Until the power cable is plugged in, a servo motor's receptacle has to be kept free of dust and chips in store and in transit, by something a fitter pulls off by hand. The receptacle has a threaded barrel 34.9 mm across that stands 19 mm above its flange, with a 1.4 mm chamfer at its end and nothing higher inside. Four screws hold the flange, and their washers leave a 38.7 mm circle free round the barrel; 6,000 motors a year leave with one.

It has to stretch over a thread, hold by itself and come off without a tool, so it is a soft push-on cap, injection-moulded in TPE.

The skirt's wall is 1.6 mm at the mouth and thickens to nearly 1.9 mm below the crown. At the mouth it is 38.1 mm outside, which just passes between the washers and lets the cap sit down on the flange. Inside, it starts at the barrel's own 34.9 mm, so it goes on easily, and narrows toward the crown. At the barrel's end it is about 0.45 mm tight on the radius, a stretch of under 3%. The same taper lets the moulding leave its core.

The cap is 27 mm high, which leaves room above the barrel for a domed crown with a generous corner. The dome keeps the wall even and sheds chips. A small pip on top takes the sprue, so its mark needs no trimming flush.

CAD program (build123d, mm):

```python
"""Power cap."""

from build123d import *

POWER = dict(flange=41.3, holes=31.75, thread=34.9, rear=31.5, cap=27, dome=9.5, grip=0.6)  # MS3102A22-22P
CAP_WALL, CAP_TAPER = 1.6, 0.25
BASE = (Align.CENTER, Align.CENTER, Align.MIN)
size = POWER

mouth = size["thread"] / 2
with BuildPart() as cap:
    for wall, taper, mode in ((CAP_WALL, CAP_TAPER, Mode.ADD), (0, size["grip"], Mode.SUBTRACT)):
        crown, shoulder = size["cap"] - CAP_WALL + wall, mouth + wall - taper
        with BuildSketch(Plane.XZ) as section:
            with BuildLine():
                Polyline((0, crown), (0, 0), (mouth + wall, 0), (shoulder, crown - 2))
                RadiusArc((shoulder, crown - 2), (0, crown), -shoulder ** 2 / 4 - 1)
            make_face()
            fillet(section.vertices().group_by(Axis.Y)[1], size["dome"] - CAP_WALL + wall)
        revolve(axis=Axis.Z, mode=mode)
    with Locations((0, 0, size["cap"] - 0.2)):
        Cone(3.2, 0.9, 1.2, align=BASE)

result = cap.part
```
